The case of a press unit's servo motor holds the stator and the rotor's rear bearing, and carries up to 0.468 N m into the reducer, which offers a 42 mm square face with two scalloped corners, a 36 mm bore free to 3.2 mm deep, and M3 threads on a 48 mm circle at 45° and 225°. Measured forward from that face, an 8 x 22 x 7 mm bearing lies at 0 to 7 mm, pushed toward the reducer by 20 N, and the stator, 38.96 mm across, at 11.5 to 37.5 mm; an end shield centres on the stator's front 2.5 mm and butts on the case at 35 mm, drawn up by three M2.5 screws on a 36 mm circle at 45°, 165° and 285°. The rotor is 18.6 mm across in a 19.4 mm stator bore, and 300 cases are needed a year.

The air gap is only (19.4 - 18.6)/2 = 0.4 mm, so stator and bearing must share one axis. Both seats, 39 and 22 mm, are open toward the front and are turned in one chucking. The stator stops on a small step 23.5 mm in, which leaves its front 2.5 mm standing out for the end shield.

The bearing's bore runs straight through. Its preload points toward the reducer, so a circlip in a groove at that end is all that has to hold it.

The body is 41.8 mm across, with a 1.4 mm wall. That lets the 5.5 mm heads of the M3 screws pass: 24 - 2.75 - 20.9 = 0.35 mm. The M2.5 heads have their seats 3.5 mm below the mounting face, so they stay clear of the reducer. The spigot is 35.98 mm by 3 mm, and the 6 mm flange repeats the reducer's outline.

Aluminium 6061 leads the winding's heat to the reducer. It is anodised with the seats masked, since a coating would change their fits.

The part in FreeCAD (millimetres):

```python
"""Motor case.

The origin is on the axis in the front face, where the end shield butts. y points to the reducer, whose face is at y = 35,
and angles run from x toward z. Names that end in _Y are places in the whole press unit; only their differences count here.
"""

import math
import FreeCAD as App
import Part
from FreeCAD import Vector

REAR = Vector(0, 1, 0)
SLIP = 0.02
CLEAR = {2.5: 2.9, 3: 3.4, 4: 4.5, 5: 5.5, 8: 9}
COUNTERBORE = {2.5: (5, 2.7), 3: (6, 3.2), 4: (8, 4.4), 5: (9.5, 5.4)}
CIRCLIP_GROOVE = {10: (9.6, 1.1), 22: (23, 1.1), 26: (27.2, 1.3)}  # DIN 471 and 472: diameter, width
FLANGE_T = 10
BODY_L = 380
BODY_Y = FLANGE_T
CASE_Y = BODY_Y + BODY_L
PLATE_T = 6
PLATE_Y = CASE_Y - PLATE_T
REDUCER_SQ = 42
REDUCER_L = 90
REDUCER_CLIP = 1
REDUCER_PCD = 48
SCALLOP_CIRCLE = 50
SCALLOP_R = 5
REDUCER_Y = PLATE_Y - REDUCER_L
SCALLOP_ANGLES, MOTOR_SCREW_ANGLES = (135, 315), (45, 225)
MOTOR_D, MOTOR_CASE_L, MOTOR_FLANGE_T = REDUCER_SQ - 0.2, 35, 6
MOTOR_Y = REDUCER_Y - MOTOR_CASE_L
MOTOR_SPIGOT_D, MOTOR_SPIGOT_L = 36, 3
SHIELD_PCD = 36
SHIELD_SCREW_SUNK = 3.5
STATOR_D = 39
STATOR_L = 26
FIRST_TOOTH = 45
STATOR_Y = MOTOR_Y - 2.5  # it stands out of the case and centres the end shield
MOTOR_SHAFT_D = 8
MOTOR_BEARING = (MOTOR_SHAFT_D, 22, 7)
MOTOR_BEARING_Y = REDUCER_Y - MOTOR_BEARING[2]


def on_circle(d, angles):
    return [(d / 2 * math.cos(math.radians(a)), d / 2 * math.sin(math.radians(a))) for a in angles]


SCALLOPS, MOTOR_SCREWS = on_circle(SCALLOP_CIRCLE, SCALLOP_ANGLES), on_circle(REDUCER_PCD, MOTOR_SCREW_ANGLES)
SHIELD_SCREWS = on_circle(SHIELD_PCD, range(FIRST_TOOTH, 360, 120))


def section(outside, inside, edge=0.4):
    """Half section of a turned piece. Steps are (diameter, where it ends[, chamfer]); every outer corner is chamfered."""

    def run(steps):
        points, at = [], 0
        for d, to, *chamfered in steps:
            points += [(Vector(d / 2, along, 0), chamfered[0] if chamfered else edge) for along in (at, to)]
            at = to
        return points

    outline = run(outside) + run(inside)[::-1]
    points = []
    for k, (here, size) in enumerate(outline):
        come, go = here - outline[k - 1][0], outline[(k + 1) % len(outline)][0] - here
        size = min(size, round(0.4 * min(come.Length, go.Length), 1))
        if size and come.cross(go).z > 0:
            points += [here - come * (size / come.Length), here + go * (size / go.Length)]
        else:
            points.append(here)
    return Part.Face(Part.makePolygon(points + points[:1]))


def reducer_outline(y):
    """The scalloped outline across the axis at y."""
    half = REDUCER_SQ / 2
    x, z = SCALLOPS[0]
    r, mid = SCALLOP_R, SCALLOP_R * math.sqrt(0.5)
    side = Part.makePolygon([
        Vector(half, y, -z + r),
        Vector(half, y, half - REDUCER_CLIP),
        Vector(half - REDUCER_CLIP, y, half),
        Vector(x + r, y, half),
        Vector(x + r, y, z),
    ]).Edges
    side.append(Part.Arc(Vector(x + r, y, z), Vector(x + mid, y, z - mid), Vector(x, y, z - r)).toShape())
    side.append(Part.LineSegment(Vector(x, y, z - r), Vector(-half, y, z - r)).toShape())
    # the other half is the same, turned about the axis
    return Part.Face(Part.Wire(side + [e.rotated(Vector(0, 0, 0), REAR, 180) for e in side]))


flange, end, bearing = MOTOR_CASE_L - MOTOR_FLANGE_T, MOTOR_CASE_L + MOTOR_SPIGOT_L, MOTOR_BEARING_Y - MOTOR_Y
outside = [(MOTOR_D, flange), (2 * REDUCER_SQ, MOTOR_CASE_L), (MOTOR_SPIGOT_D - SLIP, end)]
inside = [(STATOR_D, STATOR_Y + STATOR_L - MOTOR_Y), (STATOR_D - 1, bearing, 0), (MOTOR_BEARING[1], end)]
groove_d, groove_w = CIRCLIP_GROOVE[MOTOR_BEARING[1]]

case = section(outside, inside).revolve(Vector(0, 0, 0), REAR, 360)
case = case.cut(Part.makeCylinder(groove_d / 2, groove_w, Vector(0, MOTOR_CASE_L, 0), REAR))

around = Part.makeCylinder(2 * REDUCER_SQ, MOTOR_FLANGE_T, Vector(0, flange, 0), REAR)
case = case.cut(around.cut(reducer_outline(flange).extrude(REAR * MOTOR_FLANGE_T)))

for x, z in MOTOR_SCREWS:
    case = case.cut(Part.makeCylinder(CLEAR[3] / 2, MOTOR_FLANGE_T, Vector(x, flange, z), REAR))
for x, z in SHIELD_SCREWS:
    sunk = MOTOR_SPIGOT_L + SHIELD_SCREW_SUNK
    case = case.cut(Part.makeCylinder(COUNTERBORE[2.5][0] / 2, sunk, Vector(x, end - sunk, z), REAR))
    case = case.cut(Part.makeCylinder(CLEAR[2.5] / 2, end, Vector(x, 0, z), REAR))

result = case.removeSplitter()
Part.show(result)
```
